A crawler's track frame is an upright plate with two horizontal shelves welded to it. Near its rear end, something has to tie the shelves to each other and to the plate.

- Take the plate's outer face and the lower shelf's top as zero. The upper shelf's underside is at 80. The shelves are flat for 135 outward, then turn toward each other into lips.
- Nothing has to pass through at this place.
- A bearer plate is welded under the lower shelf, 39 to 43 out from the plate, and holds the last roller's axle 8 ahead of this piece.
- Worst load: half the robot's 138 kg on that roller's outer flange. The axle then pries the bearer up against the shelf with 2.2 kN.
- Silt and water must wash through; mass counts.
- 80 a year.

With 2.2 kN coming up through the lower shelf, the piece has to work as a short post and as a web back to the frame plate. A flat plate welded on three sides does both, so it is laser cut from 3 mm 5052-H32 and needs no bend.

It is 80 high, to fill the gap between the shelves, and 112 wide, which leaves the lips free. One upright slot, 34 × 54, lets silt through and saves 13 g. Its centre is 79 out from the frame plate, so it starts 19 outside the bearer, and the web from the bearer back to the plate is whole. At the plate that web bends at 2,200 × 41 / (3 × 80² / 6) = 28 MPa, and the welds there soften the sheet to a yield of about 90 MPa. The slot's ends are full rounds, which leave bars at least 13 high along both shelves and no sharp corner beside the welds.

A second slot, centred 32 out, would save another 13 g, but it would lie right over the bearer. The bar under it, alone, would bend at 2,200 × 9 / (3 × 13² / 6) = 234 MPa in the slot's middle. The strut between the slots, 13 wide, couldn't carry the load alone either. The bearer would push up 14.5 inside the strut's middle, so to 2,200 / (13 × 3) = 56 MPa of squeeze would come 2,200 × 14.5 / (3 × 13² / 6) = 378 MPa of bending, and even away from the welds 5052-H32 yields at about 190. Bars, strut and shelves would share the load, but with the softened sheet close by that leaves no margin to count on.

The part in CadQuery (millimetres):

```python
"""End bulkhead. x points outward, and x = 0 lies 79 out from the frame plate's outer face;
y = 0 lies halfway between the shelves, 40 above the lower one's top; z = 0 is the middle of the thickness."""

import cadquery as cq

TRACK_X = 325
FRAME_X, FRAME_T = 241, 5
FRAME_FACE = FRAME_X + FRAME_T
THIN = 2
SHELF_LOW = 103
SHELF_HIGH = 187
END_T = 3
t = END_T

high = SHELF_HIGH - SHELF_LOW - 2 * THIN
result = (
    cq.Workplane("XY")
    .moveTo(FRAME_FACE - TRACK_X, 0)
    .rect(112, high, centered=(False, True))
    .moveTo(0, 0)
    .slot2D(54, 34, 90)  # the web stays whole from the bearer to the frame plate
    .extrude(t / 2, both=True)
)
```
